Your part is the moving half of a robot arm's joint: it straddles a servo and carries the next link. Take the joint's axis as y, with x along the link.

At y = −26 mm is the outer face of the servo's horn, 20 mm across, with four M3 threads on a 14 mm circle and a centre screw whose 5.6 mm head must pass through you. Your other side turns on a flanged ball bearing, 3 x 8 x 4 mm, whose inner ring is screwed from outside against a seat at y = 24.7 mm. Its 9.5 x 0.9 mm flange, flush with that ring's inner face, is on the outer ring and turns with you. You must slip over horn and seat from the front. Servo and seat reach 42 mm from the axis and turn inside you.

The far end bolts to a flat part by four M3 screws on a 14 mm circle, with heads or screw ends up to 4.2 mm high inside. Torque is up to 1.35 N m. Keep the link short and light, since the shoulder lifts it. We make 9,000 a year.

A U of 1.9 mm aluminium 5052-H32 does this in one piece, and 9,000 a year justify a progressive die.

Horn, seat and flange stack up to 26 + 24.7 + 0.9 = 51.6 mm. I make the inside 52 mm, so the fork slips on with 0.4 mm of play, and the bearing's screw then draws the bearing along its seat. The seats are reamed in line to 7.99 mm for a push fit and chamfered inside. Both legs have one; on the horn's side it lets the screw head through.

The web's back is 53 mm from the axis. The screw ends then reach in to 46.9 mm, 4.8 mm clear of the seat. The legs are 24 mm wide with round ends, leaving 3.4 mm outside the horn screws.

Only the horn's leg takes torque, so the web twists. At its outer holes, y = ±18 mm, the stress is 3 × 1350/(20.8 × 1.9²) = 54 MPa, against roughly 90 MPa in shear. Two further holes lie along each leg.

CAD program (CadQuery, mm):

```python
"""U bracket. The joint's axis is Y, and the legs run along X to the web."""

import math
import cadquery as cq

M3_HOLE = 3.2
LEAD_IN = 0.3
T = 1.9  # 2 mm sheet is stocked as 1.9
BEND_R = T  # the least radius that 5052 bears
CORNER_R = BEND_R + T
HORN_CIRCLE, PILOT_HOLE = 14, 7.5  # the standard horn pattern: four M3 round a centre hole
U_INSIDE, U_W, U_REACH, U_LEG_HOLES, U_WEB_HOLES = 52, 24, 53, (18, 36), 18  # reach: axis to the back of the web
IDLER_D = 8
IDLER_SEAT = IDLER_D - 0.01


def ring_of(radius, start=0, count=4, step=90, centre=(0, 0)):
    """Points at even steps on a circle."""
    turns = [math.radians(start + k * step) for k in range(count)]
    return [(centre[0] + radius * math.cos(a), centre[1] + radius * math.sin(a)) for a in turns]


def horn_holes(centre=(0, 0), start=0):
    return ring_of(HORN_CIRCLE / 2, start, centre=centre)


def bent_block(back, width, radius):
    """A block from behind the leg ends to x = back, with its two far corners rounded."""
    return (
        cq.Workplane("XY", origin=(-U_W, 0, 0))
        .box(back + U_W, width, U_W, centered=(False, True, True))
        .edges("|Z and >X")
        .fillet(radius)
    )


section = bent_block(U_REACH, U_INSIDE + 2 * T, CORNER_R).cut(bent_block(U_REACH - T, U_INSIDE, BEND_R))

outline = (
    cq.Workplane("XZ")
    .moveTo(U_REACH, -U_W / 2)
    .lineTo(0, -U_W / 2)
    .threePointArc((-U_W / 2, 0), (0, U_W / 2))
    .lineTo(U_REACH, U_W / 2)
    .close()
    .pushPoints([(0, 0)])
    .circle(IDLER_SEAT / 2)  # reamed seat of the idler bearing
    .pushPoints(horn_holes() + [(x, 0) for x in U_LEG_HOLES])
    .circle(M3_HOLE / 2)
    .extrude(U_INSIDE, both=True)
)

bracket = (
    section.intersect(outline)
    .edges("%CIRCLE")
    .filter(lambda e: abs(e.radius() - IDLER_SEAT / 2) < 0.01)
    .filter(lambda e: abs(e.Center().y) < (U_INSIDE + T) / 2)
    .chamfer(LEAD_IN)
)

web_holes = (
    cq.Workplane("YZ", origin=(U_REACH, 0, 0))
    .circle(PILOT_HOLE / 2)
    .pushPoints(horn_holes() + [(U_WEB_HOLES, 0), (-U_WEB_HOLES, 0)])
    .circle(M3_HOLE / 2)
    .extrude(-T)
)

result = bracket.cut(web_holes)
```
